Carries two battery packs side by side in a cargo drone.

- Datum: tray centre, z = 0 at its underside, y along the aircraft.
- Packs: each 140 wide in x, 360 long in y, 11.5 kg, with 0.2 mm between them.
- Rubber strips under the packs: 270 × 20 × 2 mm, across the tray at y = ±56 and ±168.
- Straps: 25 mm wide, 1.2 mm thick, round both packs and the tray, at y = −80 and +100.
- Keel channels of 5052: lower flanges at z = 0 from x = ±145 outward, webs at ±173. The tray is carried by these alone.
- Load: in a 2 m/s touchdown the packs weigh 8.4 times their own weight, 1.9 kN together.
- The packs must not slide fore or aft.
- 120 a year.

The packs are stiff boxes, so in a hard landing they bear mainly on the tray's two ends. Both ends are therefore folded up by 22 mm. The lips stop the packs from sliding, with 1.7 mm free at each end, and work as the main cross-members.

Each lip carries 950 N over the 290 mm between the flanges: 950 × 290 / 8 = 34 N m. In 2 mm sheet, lip and end strip have a section modulus of about 250 mm³, so the stress is 140 MPa. In its H32 temper the alloy typically yields at about 190, but only 160 is guaranteed. Sheet of 1.5 mm would have about 190 mm³ and see 180 MPa: the lips would be 20 MPa over and might stay bent after a hard landing. The 20 MPa now in hand are still thin and need a drop test.

The rest is the same sheet of 5052-H32, which bends well and welds to the keel. Six windows of 108 × 90 mm leave 22 mm ribs exactly under the inner rubber strips. Four slots of 28 × 3 mm pass the straps just inside the flanges.

At 336 mm the tray is 5 mm short of each web, clear of the channels' bends.

CAD program (CadQuery, mm):

```python
"""Battery tray."""

import cadquery as cq

SHEET = 2  # bent at an inside radius of one thickness
PACK = (140, 360, 130)
PACK_PLAY = 0.2
END_PLAY = 1.7  # between a pack and each lip
PACK_X = (PACK[0] + PACK_PLAY) / 2
TRAY_HALF, TRAY_LIP = 168, 22
TRAY_RIB_STEP = 112
PAD_W = 20
STRAPS_Y = (-80, 100)
STRAP_X = PACK_X + PACK[0] / 2
STRAP_W = 25
STRAP_SLOT = 3

end = PACK[1] / 2 + END_PLAY + SHEET

inside = (
    cq.Workplane("XY", origin=(0, 0, SHEET))
    .box(2 * TRAY_HALF, 2 * (end - SHEET), TRAY_LIP, centered=(True, True, False))
    .edges("|X and <Z")
    .fillet(SHEET)
)
windows = (
    cq.Workplane("XY")
    .rarray(2 * PACK_X, TRAY_RIB_STEP, 2, 3)
    .rect(108, TRAY_RIB_STEP - PAD_W - 2)
    .extrude(SHEET)
    .edges("|Z")
    .fillet(20)
)
slots = (
    cq.Workplane("XY")
    .pushPoints([(s * (STRAP_X + STRAP_SLOT / 2), y) for s in (1, -1) for y in STRAPS_Y])
    .slot2D(STRAP_W + STRAP_SLOT, STRAP_SLOT, 90)
    .extrude(SHEET)
)

tray = (
    cq.Workplane("XY")
    .box(2 * TRAY_HALF, 2 * end, TRAY_LIP, centered=(True, True, False))
    .edges("|X and <Z")
    .fillet(2 * SHEET)
    .cut(inside)
    .cut(windows)
    .cut(slots)
)

result = tray
```
